Two caps hold each disruptor barrel down in its cradle on a robot's hand, so a year's robots take 120. The barrel is 34 mm in diameter. Taking its axis as the datum, the cradle's half-round saddle ends in a flat face 0.5 mm below the axis, with an M6 thread on each side, 24 mm from the axis. The disruptor weighs 2.4 kg and is recoilless, but the arm may carry it at any angle over rough ground, and it mustn't slide or turn. Crews take the caps off outdoors with a hexagon key to change a disruptor.

The cap must grip the barrel and not just cover it. Its flat face therefore ends 0.5 mm above the barrel's axis. With the saddle's face as far below, 1 mm stays open, and the two M6 screws pull the cap on to the barrel before the faces can meet.

It is milled from 19 mm 6061 plate, with the whole outline and the 34 mm bore cut from the flat sides. The screw holes, 6.6 mm, are then drilled from the top.

The ears end 15 mm above the axis, and each has a flat 10 mm wide, just enough for a cap screw's head. Over the barrel the cap rises to 25 mm, which leaves 8 mm of metal at the crown and about 5.9 mm at the foot of the slopes. The crown's corners are well rounded, so that firing leads don't snag.

CAD program (CadQuery, mm):

```python
"""Barrel cap. z runs along the barrel's axis, and y points up from it, away from the saddle."""

import cadquery as cq

BILLET = 19.05
CLEAR = {3: 3.4, 4: 4.5, 5: 5.5, 6: 6.6, 8: 9, 10: 11}  # ISO 273 clearance holes
BARREL = dict(d=34)
SADDLE = dict(half=31, bolt=24, cap=BILLET)


def mirrored(half):
    return half + [(-x, y) for x, y in reversed(half)]


part = (
    cq.Workplane("XY")
    .polyline(mirrored([(SADDLE["half"], 0.5), (SADDLE["half"], 15), (17, 15), (10, 25)]))
    .close()
    .extrude(SADDLE["cap"] / 2, both=True)
)
part = part.edges("|Z").edges(cq.selectors.BoxSelector((-18, 14, -1), (18, 16, 1))).fillet(4)
part = part.edges("|Z").edges(">Y").fillet(10)
part = part.faces("<X or >X").edges(">Y").fillet(2)

barrel = cq.Workplane("XY").circle(BARREL["d"] / 2).extrude(SADDLE["cap"] / 2, both=True)
bolts = (
    cq.Workplane("XZ", origin=(0, 15, 0))
    .pushPoints([(side * SADDLE["bolt"], 0) for side in (-1, 1)])
    .circle(CLEAR[6] / 2)
    .extrude(15)
)

result = part.cut(barrel).cut(bolts)
```
